This block joins a glass lifter's turning frame to its tilting arm. Datum: the turning axis and the block's back face; y up, z forward.

- Shaft bushes: 46 mm outside, 23.5 long, from the back (19.4 kN); 36 mm outside, 22 long, from the front (13.5 kN). Their flanges bear on faces 56 mm apart.
- Two hinge bushes, 24 mm outside, 18 long, flanges 1.2 mm, one from each side at y = 34, z = 42. The arm's plates stand 60 mm apart.
- Pressed cross pins: 16 mm at y = 107, z = 41 (8.5 kN); 14 mm at y = 64.5, z = 61.
- Lock pin at y = -88: bush 16 mm outside, 11.5 long, with a 19 x 2 mm flange toward the front. Before it lie a 17 mm collar and a spring, under a cover at z = 40 with M4 screws at x = ±18, y = -54 and -122.
- Rain gets in. 120 a year.

Five bushes and two pins must stay true to each other, so they share one block, milled from C45 flat bar. At 120 a year a casting pattern would not pay.

The width is 56 mm. That leaves 5 mm of steel beside the 46 mm seat, and 0.8 mm of play at each hinge flange. The depth follows the work: 75 mm at the head, where the 14 mm pin's bore ends at 68; 56 mm at the hub; 40 mm at the lock. The thinnest web is the 4 mm between the hinge bore and the front bush's seat.

The top is at y = 122 mm, 7 mm above the upper pin's bore. The bush and pin bores that run through are each made from one side, so they line up, and their mouths have a 0.5 mm lead-in for pressing. Only the lock bush's bore has none: that bush is led in by its own tapered end. The lock's pocket is 20 mm wide over a 12 mm floor, and a 4 mm hole from its bottom lets rain out.

The part in CadQuery (millimetres):

```python
"""Hub carrier. Its back is at z = 0, the hub's axis is Z."""

from math import cos, radians, sin
import cadquery as cq

CORE = {3: 2.5, 4: 3.3, 5: 4.2, 6: 5, 8: 6.8, 10: 8.5, 12: 10.2, 9.73: 8.8, 13.16: 11.8}  # tap drills
PITCH = {3: 0.5, 4: 0.7, 5: 0.8, 6: 1, 8: 1.25, 10: 1.5, 12: 1.75, 9.73: 0.907, 13.16: 1.337}
PLATE_BACK = 54
PLATE_T = 8
PLATE_FACE = PLATE_BACK + PLATE_T
INDEX_R = 88
ROOT_D, NOSE_D, BUSH_WALL, BUSH_FLANGE = 40, 30, 3, 2
CARRIER_W, CARRIER_T, CARRIER_TOP, CARRIER_STEP, CARRIER_FOOT, LOCK_T = 56, 56, 122, -42, -134, 40
HEAD_T, HEAD_STEP = 75, 24  # the carrier's head, between the side plates
CARRIER_BACK = PLATE_FACE + BUSH_FLANGE
ROOT_L = 24
INDEX_GUIDE = 14
INDEX_ROOM = 20
INDEX_BUSH_D = 16
INDEX_FLOOR = INDEX_GUIDE - BUSH_FLANGE
DRAIN_D = 4
LOCK_SCREWS = [(x, up) for x in (-18, 18) for up in (-54, -122)]
ARM_DEPTH = 175
TILT = (106, 34)
TILT_BUSH_D = 24
STOP_R = 36
STOP_ANGLE = 58
STOP_D = 14
LATCH = (ARM_DEPTH, 107)
CATCH = (105, LATCH[1])
CATCH_D = 16
DOWN = (0, -1, 0)
OUT = (0, 0, 1)
IN = (0, 0, -1)


def polar(r, angle):
    return r * cos(radians(angle)), r * sin(radians(angle))


def off(start, r, angle):
    dx, dy = polar(r, angle)
    return start[0] + dx, start[1] + dy


def tapped(body, face, places, d, depth):
    """Blind threads, drilled one and a half pitches deeper than they are tapped."""
    return (
        body
        .copyWorkplane(face).pushPoints(places).hole(d, depth)
        .copyWorkplane(face).pushPoints(places).hole(CORE[d], depth + 1.5 * PITCH[d])
    )


def facing(origin, way):
    return cq.Workplane(cq.Plane(origin, normal=way))


STOP = off(TILT, STOP_R, STOP_ANGLE)
CARRIER_CROSS = [(TILT, TILT_BUSH_D), (CATCH, CATCH_D), (STOP, STOP_D)]
LEAD_IN = 0.5
DRAIN = (0, CARRIER_FOOT, INDEX_FLOOR + DRAIN_D / 2 + 0.5)  # lets rain out of the spring's pocket

side = [(CARRIER_FOOT, 0), (CARRIER_TOP, 0), (CARRIER_TOP, HEAD_T), (HEAD_STEP, HEAD_T), (HEAD_STEP, CARRIER_T),
        (CARRIER_STEP, CARRIER_T), (CARRIER_STEP, LOCK_T), (CARRIER_FOOT, LOCK_T)]
block = cq.Workplane("YZ").polyline(side).close().extrude(CARRIER_W / 2, both=True)

seats = [(facing((0, 0, 0), IN), ROOT_D + 2 * BUSH_WALL, ROOT_L), (facing((0, 0, CARRIER_T), OUT), NOSE_D + 2 * BUSH_WALL, CARRIER_T)]
seats += [(facing((way * CARRIER_W / 2, up, depth - CARRIER_BACK), (way, 0, 0)), d, CARRIER_W / 2) for (depth, up), d in CARRIER_CROSS for way in (1, -1)]
for mouth, d, depth in seats:
    block = block.copyWorkplane(mouth).cskHole(d, d + 2 * LEAD_IN, 90, depth)

lock_face = cq.Workplane("XY", origin=(0, 0, LOCK_T))
block = (
    block
    .copyWorkplane(lock_face).pushPoints([(0, -INDEX_R)]).hole(INDEX_BUSH_D, LOCK_T)
    .copyWorkplane(lock_face).pushPoints([(0, -INDEX_R)]).hole(INDEX_ROOM, LOCK_T - INDEX_FLOOR)
    .copyWorkplane(facing(DRAIN, DOWN)).hole(DRAIN_D, -CARRIER_FOOT - INDEX_R)
)
block = tapped(block, lock_face, LOCK_SCREWS, 4, 9)

result = block
```
